The tool cables of a welding robot end in a small room inside its aluminium elbow. A hand reaches in through a side window, which needs a removable lid.

From the window's centre:
- window 58 x 96, corners of radius 14;
- machined face round it, 84 x 138;
- four M5 threads at (±31, ±58);
- a closed-cell foam gasket, 3 thick when free, lies between and is squeezed to 2.

The room must keep to IP54 against splashes and weld spatter. The lid carries no other load. Yearly need: 3,000.

The lid only has to press soft foam evenly, so I keep it flat: 3 mm DC01, cut by laser and painted. Foam suits this better than a firm rubber gasket, as there are screws at the corners only, 116 apart, and a stiff seal would lift the long edges between them.

At 80 x 134 the plate stays 2 mm inside the machined face all round. It overlaps the window by 11 mm at the sides and 19 at the ends, which gives the foam a broad land. Corners are rounded to 6 mm, and four 5.5 mm holes take the M5 screws.

The part in CadQuery (millimetres):

```python
"""Side plate."""

import cadquery as cq

CLEARANCE = {4: 4.5, 5: 5.5, 6: 6.6, 8: 9, 10: 11, 12: 13.5, 16: 17.5, 20: 24}
SIDE_PLATE = (80, 134)
PLATE_SHEET = 3

result = (
    cq.Workplane("XY")
    .box(*SIDE_PLATE, PLATE_SHEET, centered=(True, True, False))
    .edges("|Z")
    .fillet(6)
    .faces(">Z")
    .workplane(origin=(0, 0, PLATE_SHEET))
    .rarray(SIDE_PLATE[0] - 18, SIDE_PLATE[1] - 18, 2, 2)
    .hole(CLEARANCE[5])
)
```
